Air leaves the dust bin of a small robot cleaner through this filter, on its way to the fan. About 1.5 litres a second pass from outside to inside, with at most 400 Pa to drive them. Household dust and hair must stay in the bin, and the buyer knocks the filter clean by hand.

It stands upright over the outlet. Heights are from the bin's shelf. At the foot is a round collar, 46.5 mm across and tapering to 46.2 mm at 3 mm up. At the top is a cap with a 46 mm ring from 17 to 19.5 mm and a 51 mm brim above that. Between them eight slim fins, about 1.3 mm wide, lie on a 46 mm circle and keep the filter from collapsing inward. The filter stays on the cap and must lift off the collar with it. 200,000 a year.

An upright wall lets dust drop off, so the filter is a plain sleeve, 19.5 mm high to fill the space under the brim. Between collar and ring 14 mm stays open. Less the fins, that is just over 18 cm², and the air passes at no more than 1,500 / 18 = 83 cm/s.

I choose felt, 1 mm thick. It is soft enough to stretch over the collar, which is 0.5 mm larger than the sleeve's 46 mm bore, and it seals there without a clamp. The 46 mm ring does not stretch it, so there the sleeve is glued on all round; loose, it would stay behind on the collar when the cap is lifted, and leak at the top. The outside is 48 mm across, so the brim covers its edge.

The felt must be an open needle felt. 83 cm/s is 830 litres a second through each square metre. Dense dust-bag felt passes some 250 at 200 Pa, so it would take 200 × 830 / 250 = 660 Pa, more than the 400 Pa there is. I ask for at least 830 litres a second per square metre at 200 Pa when clean, which leaves half the pressure for dust and the rest of the air's way.

The felt is die-cut as a flat strip, about 148 mm long, then rolled and sealed at one seam. A strip wastes little felt, and the die is cheap. How fast it clogs has to be tested. So has the dust it holds back: the more open the felt, the more fine dust slips through to the fan, and the brief wants it kept in the bin.

CAD program (FreeCAD, mm):

```python
"""Filter. An upright sleeve of 18 cm2, so that dust drops off it."""

import FreeCAD as App
import Part
from FreeCAD import Vector

FILTER_D = 46
FILTER_H = 19.5
FILTER_T = 1

outside = Part.makeCylinder(FILTER_D / 2 + FILTER_T, FILTER_H)
inside = Part.makeCylinder(FILTER_D / 2, FILTER_H)
sleeve = outside.cut(inside)

result = sleeve
Part.show(result)
```
